Background: in a 200 V servo motor, each stator tooth is wound directly with 0.45 mm wire. Something must keep that wire off the iron along both flanks of the tooth.

Given, from the motor axis and the tooth's centreline:
- tooth 4.2 mm wide and 28 mm long;
- each end of the tooth is covered by a plastic cap, 0.8 mm thick with edges of 0.6 radius;
- the winding lies between a tooth shoe with its end walls, whose outer face is at 15.1 mm, and the yoke at 23.6 mm; the end walls rise at least 3 mm past the iron;
- the next tooth's space begins 4.0 mm from the centreline at the shoe and 6.3 mm at the yoke.

Winding space is scarce. The insulation must go on after the caps, stay put until the wire holds it, and leave no straight path from wire to iron at the ends. Twelve teeth a motor, 50,000 motors a year.

Winding space decides the thickness, so this is polyester film of 0.25 mm, formed hot over a tool and trimmed. A moulded wall would be hard to fill that thin over this length.

The liner is half a bobbin, pushed on from the side. Its web lies along the flank and bends round both end caps, stopping 0.5 mm short of the centreline, so that two liners never overlap under the wire. One cheek covers the shoe out to 3.7 mm and the other the yoke out to 6.1 mm; both stay inside the tooth's own space.

Until it is wound, the liner holds by its own grip: it measures 29.4 mm between its end flaps, and the tooth with its two caps 29.6 mm. The flaps are thus 0.1 mm tight at each end and pinch the caps, whose round edges lead them on. At just 29.6 mm it would have no grip, and nothing would surely hold it.

The cheeks run 2.4 mm past each end of the iron and lap the end walls, which closes the straight path from wire to iron. They lean by 1.5°, so the film comes off its tool. Both ends are alike, so the same liner turned end for end fits the other flank, and one tool makes all 1.2 million a year.

The model, in FreeCAD:

```python
"""Slot liner. Half a bobbin, pushed on from the side over tooth and insulators. One shape for both flanks: the second is turned end for end."""

import math
import FreeCAD as App
import Part
from FreeCAD import Vector

SIDE = 60
STACK_L = 28
DRAFT = 1.5
TOOTH_W, YOKE_AT, ROOT_R = 4.2, 23.6, 0.5
LINER_T = 0.25
LINER_AT = 15.1
LINER_LIP = 3.7
LINER_BACK = 6.1
LINER_OVERHANG, LINER_FLAP_AT = 2.4, 0.5  # past each end of the stack its cheeks lap the insulator's walls by 2.4, and its web wraps the cap for 2
LINER_GRIP = 0.1  # at each end the flap is formed so much closer than the cap, and pinches it
CAP_T = 0.8
CAP_EDGE = 0.6


def tan(angle):
    return math.tan(math.radians(angle))


def tooth_outline(build):
    """Round the tooth and its two caps, so far out, but shorter by the grip at each end."""
    width = TOOTH_W + 2 * build
    length = STACK_L + 2 * (CAP_T - LINER_GRIP + build)
    outline = Part.makeBox(width, SIDE / 2, length, Vector(-width / 2, 0, -length / 2))
    return outline.makeFillet(CAP_EDGE + build, [e for e in outline.Edges if e.BoundBox.YLength > 1])


def winding_room(inset, start):
    """All that lies beside the tooth from x = start on, within the liner's back (inset 0) or its face (inset its thickness)."""
    half = STACK_L / 2 + 2 * LINER_OVERHANG
    cheeks = [Vector(x, y + way * (inset + (tip - x) * tan(DRAFT)), -half) for y, way, tip, ends in ((LINER_AT, 1, LINER_LIP, 1), (YOKE_AT, -1, LINER_BACK, -1)) for x in (start, LINER_BACK + 1)[::ends]]
    room = Part.Face(Part.makePolygon(cheeks + cheeks[:1])).extrude(Vector(0, 0, 2 * half))
    room = room.cut(tooth_outline(inset)).Solids[0]
    round_tooth = [e for e in room.Edges if e.BoundBox.XMax < TOOTH_W and abs(e.CenterOfMass.z) < STACK_L / 2 + LINER_OVERHANG]
    return room.makeFillet(ROOT_R - inset, [e for e in round_tooth if e.BoundBox.YLength < 1])


liner = winding_room(0, 0).cut(winding_room(LINER_T, -1))

half = STACK_L / 2 + LINER_OVERHANG
lip = Part.makeBox(LINER_LIP - LINER_FLAP_AT, YOKE_AT - LINER_AT, 2 * half, Vector(LINER_FLAP_AT, LINER_AT - 1, -half))
back = Part.makeBox(LINER_BACK - LINER_FLAP_AT, 3, 2 * half, Vector(LINER_FLAP_AT, YOKE_AT - 2, -half))
liner = liner.common(lip.fuse(back).removeSplitter())

result = liner
Part.show(result)
```
